- Finger button of a pipette controller: pushes a valve stem 5 mm and works a switch. Two per instrument, 40,000 a year.
- Datum: valve axis and barrel mouth, button at rest; "ahead" is toward the finger.
- Stem: knurled 3 mm shank, 7 to 15 mm ahead.
- Return spring: 7.8 mm outside, ends 13 mm ahead; 4.1 N at rest, 6.9 N pressed.
- Housing: 16.1 mm hole. A rib at the mouth stops the stroke; its 3.9 mm slot faces the switch. Rib ends 6.4 mm ahead, 8.5 to 9.7 mm off-axis on the switch side and opposite, stop the return.
- Switch lever: tip 7.3 mm behind the mouth (8.3 at the second valve), 5.9 mm off-axis. It trips at 7.3 mm off-axis, after 1.4 (2.4) mm of stroke; limit 7.87.
- A 4 mm hose leaves 9.3 mm behind the mouth, 29° from the switch side.
- Misuse: 20 N. Wiped with 70% ethanol.

One polypropylene moulding carries the stem, spring, stops and switch cam.

The stem's 3 mm shank is pressed into a 2.9 mm bore. That stretches the boss by 0.1/2.9 = 3.4% for good. Polypropylene bears this under ethanol, where ABS could craze.

The button is 15.5 mm across with a 1.5 mm wall, cored from behind. Four ribs end 13 mm ahead of the mouth and seat the spring. After 5 mm the wall's rear edge meets the housing rib, so a 20 N push does not go into the valve. Two lugs, reaching 9.5 mm from the axis, stop the return.

The cam is 3.4 mm wide and runs in the 3.9 mm slot, which keeps the button from turning. Its 50° ramp lifts the lever to 7.8 mm, past the trip point but inside the limit. One side is cut away for the hose. The finger face is hollowed to a 17 mm radius.

The model, in build123d:

```python
"""Button."""

from math import radians, tan
from build123d import *

DRAFT = 0.6
LEAN = tan(radians(DRAFT))
BUTTON_R, BUTTON_X, STROKE, LUG_X = 7.75, -26.5, 5, -6.4  # stroke and lugs
PORT_SLANT = 29
SHANK_D = 3
SHANK = (-15, -7)
SPRING_L = 13
CAM_W = 3.4
CAM_X = 5.5
CAM_RISE = tan(radians(50))
CAM_R = 2


def block(x0, x1, y0, y1, z0, z1):
    return Solid.make_box(x1 - x0, y1 - y0, z1 - z0, Plane((x0, y0, z0)))


def pin(radius, start, way, length, lean=0):
    """A round pin that grows by lean along its way."""
    plane = Plane(start, z_dir=way)
    return Solid.make_cone(radius, radius + lean * length, length, plane) if lean else Solid.make_cylinder(radius, length, plane)


def drafted(x0, x1, y0, y1, z0, z1, lean=LEAN):
    """A block with these sizes at z0 that grows toward z1."""
    ends = ((z0, 0), (z1, lean * abs(z1 - z0)))
    return Solid.make_loft([Wire.make_polygon([(x0 - g, y0 - g, z), (x1 + g, y0 - g, z), (x1 + g, y1 + g, z), (x0 - g, y1 + g, z)]) for z, g in ends], True)


dish = lambda grow: pin(17 + grow, (BUTTON_X - 15, -10, 0), (0, 1, 0), 20)
with BuildPart() as room:  # cored round the stem's boss and the spring's seat
    add(pin(BUTTON_R - 1.5, (-STROKE, 0, 0), (-1, 0, 0), 22, -LEAN))
    add([dish(1.6), pin(2.7, (SHANK[1], 0, 0), (-1, 0, 0), 20, LEAN)], mode=Mode.SUBTRACT)
    add([Rot(a, 0, 0) * Rot(0, 90, 0) * drafted(-7, 7, -0.5, 0.5, -SPRING_L, BUTTON_X) for a in (45, 135)], mode=Mode.SUBTRACT)
with BuildPart() as cam:  # works the switch, keeps the button from turning and clears the hose
    add(Rot(0, 90, 0) * drafted(5, BUTTON_R, -CAM_W / 2, CAM_W / 2, CAM_X + 2, BUTTON_X + 2))
    with BuildSketch(Plane.XZ):
        Polygon((CAM_X - 1, -BUTTON_R - CAM_RISE), (CAM_X + 4, -BUTTON_R - CAM_RISE), (CAM_X + 4, 4 * CAM_RISE - BUTTON_R), align=None)
    extrude(amount=3, both=True, mode=Mode.SUBTRACT)
    fillet(cam.edges().sort_by_distance((CAM_X, 0, -BUTTON_R))[0], CAM_R)  # lets the switch's force fade, so that the button's only rises
    add([block(BUTTON_X, LUG_X + 0.5, -3, 3, -9, -6.8), Rot(PORT_SLANT, 0, 0) * Rot(0, 90, 0) * drafted(0, 12, -2.5, 2.5, 1, 12)], mode=Mode.SUBTRACT)
with BuildPart() as button:
    add(pin(BUTTON_R, (-STROKE, 0, 0), (-1, 0, 0), 23, -LEAN))
    add(dish(0), mode=Mode.SUBTRACT)
    fillet(button.faces().filter_by(GeomType.CYLINDER).edges(), 0.6)
    add(room.part, mode=Mode.SUBTRACT)
    add([cam.part, block(LUG_X, -STROKE, -3, 3, 6.6, 9.5), block(LUG_X, -STROKE, -3, 3, -9.5, -6.6)])
    add(pin(SHANK_D / 2 - 0.05, (SHANK[1], 0, 0), (-1, 0, 0), 8.5), mode=Mode.SUBTRACT)  # takes the stem's knurled shank
    add(pin(1.3, (SHANK[0], 0, 0), (-1, 0, 0), 7.5, -0.02), mode=Mode.SUBTRACT)

result = button.part
```
